We need 6,600 small bearings a year for the gear stages of a robot hand. One design should serve wheel shafts, worms and lead screws.

Take the inner face of the housing wall as zero. The wall is 1.5 mm thick at its thinnest and has a 4 mm H6 bore. A steel shaft of 2.98 mm runs through it. Inside, the face of a moving hub stands 0.55 mm from the wall and must be kept from wandering sideways. Outside, a sensor lies flat on the wall, so nothing may stand out there. Worms bear on the same inner side with a shoulder of 4.7 mm diameter.

Worst loads, for a second or so at a time: 320 N across the shaft, or 400 N along it towards the wall. Movement is slow and greased. The part can only be put in from the inside.

The bearing must take load both across and along the shaft in about 2 mm of length. A rolling bearing does not fit between a 2.98 mm shaft and a 4 mm bore, so this is a flanged plain bush.

Its 3 mm bore is 2 mm long: 320 N / (3 × 2 mm) = 53 MPa. That suits hard-drawn phosphor bronze at slow, greased, short-time movement. The barrel is 4.015 mm across, for a light press in the H6 seat, and has a 0.15 mm lead-in.

The flange is 0.5 mm thick, which leaves the hub 0.05 mm of play. At 5.1 mm diameter it supports the whole 4.7 mm worm shoulder; 400 N on that ring is about 39 MPa. Below the flange 1.5 mm remain, so the barrel ends flush with the thinnest wall. The bush is turned complete from bar.

The part in build123d (millimetres):

```python
"""Wheel shaft bush. Drawn into its seat from inside the case, up to its flange, which is the thrust face.

Z = 0 is that thrust face, and Z points out through the wall, whose inner face is at Z = 0.5."""

import math
from build123d import *

EYE = "eye"
TURNED_TIGHT = 0.015  # added to the barrel's diameter for the press fit
SMALL_LEAD = 0.15  # lead-in chamfer at the barrel's end
SHAFT = 3
BUSH_D, BUSH_LENGTH, BUSH_FLANGE, BUSH_LIP = 4, 2, 5.1, 0.5


def outline(*nodes):
    """A face of lines and tangent arcs through corners and round eyes, counter-clockwise."""
    circles = [(Vector(*node[:2]), node[2] if EYE in node else 0) for node in nodes]
    runs = []
    for (a, ra), (b, rb) in zip(circles, circles[1:] + circles[:1]):
        out = (b - a).normalized().rotate(Axis.Z, -math.degrees(math.acos((ra - rb) / (b - a).length)))
        runs.append([a + out * ra, b + out * rb])
    ways, arcs = [(b - a).normalized() for a, b in runs], []
    for k, node in enumerate(nodes):
        if len(node) == 3:
            back = node[2] * math.tan(math.radians(ways[k - 1].get_angle(ways[k])) / 2)
            runs[k - 1][1] -= ways[k - 1] * back
            runs[k][0] += ways[k] * back
        if len(node) > 2:
            arcs.append(Edge.make_tangent_arc(runs[k - 1][1], ways[k - 1], runs[k][0]))
    return Face(Wire([Edge.make_line(a, b) for a, b in runs if (b - a).length > 1e-6] + arcs))


def level(axis, at):
    """The sketch plane across an axis: (y, z) for x, (x, z) for y, (x, y) for z."""
    return {"x": Plane.YZ.offset(at), "y": Plane.XZ.offset(-at), "z": Plane.XY.offset(at)}[axis]


def along(axis, sign=1):
    return Vector(*(math.copysign(1, sign) * (axis == name) for name in "xyz"))


def spin(axis, centre, start, sign, profile, mode=Mode.ADD):
    """Revolves a profile of (radius, depth) about an axis through centre, from start in the direction of sign."""
    mouth = Plane(level(axis, start).from_local_coords(centre), z_dir=along(axis, sign))
    revolve(mouth * (Plane.XZ * outline(*profile)), Axis(mouth.origin, mouth.z_dir), mode=mode)


def turning(*profile):
    spin("z", (0, 0), 0, 1, profile)


bore, r, flange = SHAFT / 2, (BUSH_D + TURNED_TIGHT) / 2, BUSH_FLANGE / 2
with BuildPart() as bush:
    turning((bore, 0), (flange, 0), (flange, BUSH_LIP), (r, BUSH_LIP), (r, BUSH_LENGTH - SMALL_LEAD), (r - SMALL_LEAD, BUSH_LENGTH), (bore, BUSH_LENGTH))

result = bush.part
```
